Behind a machine saddle, a sheet cover overhangs by 340 mm and must not sag onto the motor, 5 mm beneath it, or the motor's mounting plate, 3 mm beneath it, when someone leans on it. Two of these parts, one on each side, carry it from the saddle's rear face, where each has an M8 thread 14 mm deep. From that thread's axis, the cover's underside lies 8 mm above, and a moving cable chain passes 12 mm below. The cover is also screwed to the saddle 11 mm ahead of the rear face. The hand presses with 200 N, 283 mm behind the face, and may press on one side only. Oil and coolant mist are present. That makes 120 pieces a year.

A round rod of 16 mm touches the cover's underside and leaves 4 mm to the chain. At 200 mm long it meets the cover well out toward the hand. The cover levers over the rods' ends, which carry 200 × 294 / 211 = 279 N together, or 139 N each. At the saddle that is 28 N m on 402 mm³: 69 MPa, with 0.55 mm of sag. If one rod takes everything, both figures double and are still harmless.

The M8 stud is turned on the rod itself, so there is no second joint. Its thread ends in a 6.3 mm neck, 2 mm long, which lets the shoulder seat flat on the saddle. Tilting over the shoulder's 7.5 mm radius pulls the neck with 3.7 kN, or 119 MPa. If one rod takes everything, that becomes 7.4 kN and 238 MPa. That small section is why I choose 42CrMo4, which quenched and tempered yields only above 700 MPa.

It is turned from bright bar and blackened. A 6 mm cross hole near the free end takes a tommy bar for tightening.

The model, in build123d:

```python
"""Cover bearer. A rod that carries the rear cover when someone leans on it. Origin: its shoulder, on the saddle's rear face."""

from math import radians, tan
from typing import NamedTuple
from build123d import *

DRILL_POINT = 140
LEAD_IN = 0.5
FLOAT = 0.5  # a slot lets its dowel move so far each way
NEAR = (0, -1, 0)
BEARER_D = 16
BEARER_L = 200
BEARER_STUD = 8
BEARER_STUD_L = 12
BEARER_NECK = 6.3
BEARER_NECK_L = 2


class Holes(NamedTuple):
    """Like holes: their mouths, the way in, the drilled size, and a thread, a counterbore or a reamed length; a slot is that length milled out each way."""
    places: list
    way: tuple
    d: float
    depth: float
    through: bool = False
    thread: float = 0
    thread_depth: float = 0
    sink_d: float = 0
    sink: float = 0
    reamed: float = 0
    slot: tuple = ()


BEARER_HOLES = [Holes([(BEARER_D - BEARER_L, BEARER_D / 2, 0)], NEAR, 6, BEARER_D, True)]  # for a tommy bar


def toward(place, way):
    """A place whose z axis points along way."""
    return Plane(origin=place, z_dir=way).location


def outline(corners, plane=Plane.XY):
    """A sketch through corners (u, v) or (u, v, radius)."""
    with BuildSketch(plane) as sketch:
        Polygon(*[corner[:2] for corner in corners], align=None)
        for u, v, *radius in corners:
            if radius:
                fillet(sketch.vertices().sort_by_distance((u, v, 0))[0], radius[0])
    return sketch.sketch


def oblong(length, width, plane):
    with BuildSketch(plane) as sketch:
        SlotOverall(length, width)
    return sketch.sketch


def turn(profile, mode=Mode.ADD):
    """Revolves a profile of (x, diameter) or (x, diameter, radius) about the x axis."""
    revolve(outline([(x, d / 2, *radius) for x, d, *radius in profile]), Axis.X, mode=mode)


def drill(patterns):
    """Cuts holes: lead-in, thread, counterbore or reamed length, drilled length and point."""
    for h in patterns:
        r = h.d / 2
        if h.reamed and not h.slot:
            steps = [(h.sink_d / 2 + LEAD_IN, 0), (h.sink_d / 2, LEAD_IN), (h.sink_d / 2, h.reamed), (r, h.reamed)]
        elif h.thread:
            steps = [(h.thread / 2, 0), (h.thread / 2, h.thread_depth), (r, h.thread_depth)]
        elif h.sink:
            steps = [(h.sink_d / 2, -h.sink), (h.sink_d / 2, h.sink), (r, h.sink)]
        else:
            steps = [(r, 0)]
        tip = 0 if h.through else r / tan(radians(DRILL_POINT / 2))
        steps = steps[:-1] if steps[-1][1] == h.depth else steps + [(r, h.depth)]
        with BuildPart() as tool:
            revolve(outline([(0, steps[0][1]), *steps, (0, h.depth + tip)], Plane.XZ), Axis.Z)
        with Locations(*[toward(place, h.way) for place in h.places]):
            add(tool.part, mode=Mode.SUBTRACT)
        for place in h.places if h.slot else ():
            for width, depth, taper in ((h.sink_d, h.reamed, 0), (h.sink_d + 2 * LEAD_IN, LEAD_IN, 45)):
                extrude(oblong(2 * FLOAT + width, width, Plane(place, h.slot, h.way)), depth, taper=taper, mode=Mode.SUBTRACT)


BEARER = [(BEARER_STUD_L, BEARER_STUD - 2), (BEARER_STUD_L - 1, BEARER_STUD), (BEARER_NECK_L, BEARER_STUD), (BEARER_NECK_L, BEARER_NECK), (0, BEARER_NECK),
          (0, BEARER_D - 2 * LEAD_IN), (-LEAD_IN, BEARER_D), (1 - BEARER_L, BEARER_D), (-BEARER_L, BEARER_D - 2)]

with BuildPart() as bearer:
    turn([(BEARER_STUD_L, 0), *BEARER, (-BEARER_L, 0)])
    drill(BEARER_HOLES)

result = bearer.part
```
